In a hardness tester, a weighing lever turns by 1.34° on four of these flexures instead of a bearing, because friction of even 0.025 N mm would spoil the smallest test force. A small spring torque is allowed, since it repeats and is trimmed out. Two flexures stand upright and two lie level, crossing on the lever's axis at the middle of their length.

Each is held at both ends between flat seats 14 mm wide and 7 long, with 12 mm free between them. Every seat has two M2.5 screws 8 mm apart, on its centre line. The upright pair carries the lever's 3.4 N in tension at rest, but at full test force it is pushed together with 4.4 N. Guard pins stop any other movement after 0.25 mm. With four in each tester, 1600 are needed a year.

Thickness decides everything here, and it is bounded from both sides. At 0.05 mm, four strips resist the full 1.34° with 4 x 190,000 x (14 x 0.05³ / 12) / 12 x 0.0233 = 0.22 N mm. Foil of 0.1 mm would be eight times as stiff, with 1.7 N mm.

Thinner foil would buckle. Two upright strips with clamped ends hold 2 x 4π² x 27.7 / 12² = 15 N, where 27.7 N mm² is one strip's bending stiffness. That is over three times the 4.4 N. At 0.03 mm they would hold only 3.3 N.

The outline is a plain rectangle, 26 x 14 mm, which fills both seats and keeps the full width over the free length. The four 2.9 mm holes lie wholly under the clamps, so none weakens the part that bends. It is laser cut from hard, flat 301 foil.

The model, in CadQuery:

```python
"""Pivot strip."""

import cadquery as cq

CLEAR = {2: 2.4, 2.5: 2.9, 3: 3.4, 4: 4.5, 5: 5.5, 6: 6.6}

FOIL = 0.05
CLAMP_SIZE = (7, 14)
CLAMP_SCREWS = [(0, y) for y in (-4, 4)]
STRIP_FREE = 12
STRIP_CLAMP = (STRIP_FREE + CLAMP_SIZE[0]) / 2

result = (
    cq.Workplane("XY")
    .rect(STRIP_FREE + 2 * CLAMP_SIZE[0], CLAMP_SIZE[1])
    .extrude(FOIL)
    .edges("|Z")
    .fillet(1)
    .faces(">Z")
    .workplane(origin=(0, 0, FOIL))
    .pushPoints([(s * STRIP_CLAMP + x, y) for s in (-1, 1) for x, y in CLAMP_SCREWS])
    .hole(CLEAR[2.5])
)
```
